One tray carries battery and electrics in a sealed robot hull, and must lift straight out with the motors in place. Datum: hull middle, y to the rear.

It rests on two bars at x = ±50, with M5 threads at y = -195 and 59. The hatch above spans x ±122, y -218 to 228. Encoders leave |x| < 84 free from y = 24, their screws and the brakes 74 from y = 36, motors 66 from y = 71.

On top: a 7 kg battery in a cradle centred at y = -110, with M5 screws at x = ±18, y = -206 and -14. M3 screws or studs at (±69, 20), (±27, 59), (74, 7), (112, 7), at x = ±50.5 for y = 82.5, 137.5, 148.5 and 219.5, and at x = ±60 for y = 108 and 178. A motor driver sheds heat through a 92 x 18 pad at (0, 192). Ten a year.

The tray is both a carrier and the driver's heat sink, so I make it from 6 mm aluminium 6061, laser-cut, then tapped and countersunk. Six millimetres gives an M5 thread more than its own diameter of depth, so the tray needs no loose nuts.

The outline follows the way out. The front is 236 wide, which passes the hatch with 4 mm a side. At y = 22, just ahead of the encoders, it steps in and tapers to a tail 130 wide, which rises between the motors with 1 mm a side. At 441 long it clears the hatch's ends by 2 and 3 mm.

A window of 160 x 140 under the battery saves weight where the cradle spans anyway. The tail stays whole under the driver, to spread its heat. Four M5 screws hold the tray to the bars. They are countersunk, so nothing stands proud under cradle or wiring.

The model, in FreeCAD:

```python
"""Tray."""

import FreeCAD as App
import Part
from FreeCAD import Vector

SIDES = (1, -1)
CLEAR = {3: 3.4, 4: 4.5, 5: 5.5, 6: 6.6, 8: 9, 10: 11, 12: 12.3}
SINK = 2.24  # head of an ISO 10642 screw over its thread
BEARER_X = 50
TRAY_SCREWS_Y = (-195, 59)
TRAY_SCREWS = [(side * BEARER_X, y) for side in SIDES for y in TRAY_SCREWS_Y]
TRAY_EDGE, TRAY_T = [(118, -216), (118, 22), (80, 22), (65, 48), (65, 225)], 6  # its narrow tail lifts out between the motors
BATTERY_Y = -110
BATTERY = (220, 160, 135)
STRAP_SCREWS = [(x, y) for x in (-18, 18) for y in (-96, 96)]
FUSES_AT = (0, 20)
FUSES = (128, 40, 30)
CONTACTOR_AT = (0, 59)
CONTACTOR = (44, 34, 44)
RECEIVER_AT, RECEIVER = (93, 7), (28, 22, 14)
CONTROLLER_AT, CONTROLLER = (0, 110), (110, 64)
DRIVER_AT = (0, 184)
DRIVER = (110, 80)
BOARD_INSET = 4.5
TIE_BARS_Y = (178, 108)
PILLAR_X = 60
EAR_OUT = 5
Z = Vector(0, 0, 1)


def corners(width, length):
    return [(a * width / 2, b * length / 2) for a in SIDES for b in SIDES]


def outline(points, radius):
    """A plate through corners (x, y), its upright edges rounded."""
    wire = Part.makePolygon([Vector(x, y, 0) for x, y in points + points[:1]])
    plate = Part.Face(wire).extrude(Z * TRAY_T)
    return plate.makeFillet(radius, [e for e in plate.Edges if e.BoundBox.ZLength > TRAY_T / 2])


def board_holes(size, middle=(0, 0)):
    return [(middle[0] + x, middle[1] + y) for x, y in corners(size[0] - 2 * BOARD_INSET, size[1] - 2 * BOARD_INSET)]


def ear_holes(size, middle=(0, 0)):
    return [(middle[0] + side * (size[0] / 2 + EAR_OUT), middle[1]) for side in SIDES]


TRAY_UNIT_HOLES = ear_holes(FUSES, FUSES_AT) + ear_holes(CONTACTOR, CONTACTOR_AT) + ear_holes(RECEIVER, RECEIVER_AT)
TRAY_BOARD_HOLES = board_holes(CONTROLLER, CONTROLLER_AT) + board_holes(DRIVER, DRIVER_AT)
PILLARS = [(side * PILLAR_X, y) for y in TIE_BARS_Y for side in SIDES]

tray = outline(TRAY_EDGE + [(-x, y) for x, y in reversed(TRAY_EDGE)], 8)

width, length = BATTERY[0] - 60, BATTERY[1] - 20
left, right = -width / 2, width / 2
front, back = BATTERY_Y - length / 2, BATTERY_Y + length / 2
cuts = [outline([(left, front), (right, front), (right, back), (left, back)], 15)]
for x, y in STRAP_SCREWS:
    cuts.append(Part.makeCylinder(2.5, TRAY_T, Vector(x, BATTERY_Y + y, 0)))
for x, y in TRAY_UNIT_HOLES + TRAY_BOARD_HOLES + PILLARS:
    cuts.append(Part.makeCylinder(1.5, TRAY_T, Vector(x, y, 0)))

hole_radius, sink_radius = CLEAR[5] / 2, SINK * 2.5
sink_depth = sink_radius - hole_radius  # 90 degree head
for x, y in TRAY_SCREWS:
    hole = Part.makeCylinder(hole_radius, TRAY_T, Vector(x, y, 0))
    sink = Part.makeCone(hole_radius, sink_radius, sink_depth, Vector(x, y, TRAY_T - sink_depth))
    cuts.append(hole.fuse(sink))

result = tray.cut(cuts).removeSplitter()
Part.show(result)
```
